- Cross member at the heel of a wheelchair's footrest: it joins the footrest to the two tubes that hang from the front frame.
- Datum: the middle of the chair, x = 0 in the plane of the hanging tubes, z = 0 at the height of the footrest's tubes.
- Hanging tubes: aluminium, 22.2 mm across with a 4 mm wall, arriving from above at y = ±90 and leaning outward by 22° as they rise.
- Footrest tubes: aluminium, 25.4 mm across, running forward at y = ±80.
- Two hinge lugs, 7.9 mm thick, stand on the front side at y = 36 to 44 and need a flat from z = -12 to 12.
- Ribbed plastic plugs close the bar's ends after welding and painting; they reach 10 mm in.
- Load: a rider of 1,130 N standing on the footrest, 132 mm ahead of the datum, perhaps all on one side.
- The floor is at z = -79, and the chair crosses 30 mm edges.
- 4,000 a year; outdoors, wet.

Every tube and lug here is aluminium and ends on this bar, so it should offer flat faces to weld to and resist twist. A round tube would need coped joints. I take rectangular tube, 25.4 × 31.75 × 3 mm in 6061-T6, sawn to 206 mm. Four vent holes, 4 mm across, are drilled before welding: on top at y = ±90 and in front at y = ±80. The footrest's tubes are one bent tube and the hanging tubes are shut above, so without the holes the last weld traps hot air, which blows through the bead.

The taller side faces forward. The 25.4 mm footrest tubes leave about 3 mm above and below for the weld, and the lugs have their flat. On top, the hanging tubes leave 1.6 mm at front and rear. That is too little for a fillet, just where the rider's weight pulls hardest: its throat would be 1.1 mm, and even with the load shared, 75 N m on each tube makes 75,000 / (π × 11.1² × 1.1) = 176 MPa, more than the bead bears. So I ask the designer of the hanging tubes to bevel their feet all round, for a 45° groove down to a 1 mm nose. They are welded through their 4 mm wall, so that the joint is as strong as the welded tube.

If the rider stands on one side, the bar sees up to 1,130 × 0.132 = 149 N m of twist. The closed section takes it with about 39 MPa of shear, which welded 6061 bears. The nearer hanging tube, with a section modulus of 897 mm³, could not take it all: 149,000 / 897 = 166 MPa, and welded 6061 yields at about 115 MPa. But the bar is stiff enough in twist to pass about 58 N m on to the other tube, which leaves 91 N m and 91,000 / 897 = 101 MPa. That is little to spare, so a welded frame must be loaded on one side before the series starts. The hanging and footrest tubes are only 10 mm apart, so the bar hardly bends.

The ends stand 1 mm past the slanted feet of the hanging tubes. The bar's underside is 63 mm above the floor.

The model, in CadQuery:

```python
"""Heel bar, drawn along z: here y points up, and z runs across the chair."""

import cadquery as cq

HEEL_BOX = (25.4, 31.75, 3, 3)
HEEL_HALF = 103
VENT_D, HANG_Y, FOOT_Y = 4, 90, 80  # vents open into the hanging and the footrest tubes

w, h, wall, r = HEEL_BOX

bar = (
    cq.Workplane("XY")
    .rect(w, h)
    .extrude(HEEL_HALF, both=True)
    .edges("|Z")
    .fillet(r)
)
bore = cq.Workplane("XY").rect(w - 2 * wall, h - 2 * wall).extrude(HEEL_HALF, both=True)
bar = bar.cut(bore)

# drilled before welding, through the top and the front wall only
top_vents = (
    cq.Workplane("XZ", origin=(0, h / 2, 0))
    .pushPoints([(0, -HANG_Y), (0, HANG_Y)])
    .circle(VENT_D / 2)
    .extrude(2 * wall, both=True)
)
front_vents = (
    cq.Workplane("YZ", origin=(w / 2, 0, 0))
    .pushPoints([(0, -FOOT_Y), (0, FOOT_Y)])
    .circle(VENT_D / 2)
    .extrude(2 * wall, both=True)
)

result = bar.cut(top_vents).cut(front_vents)
```
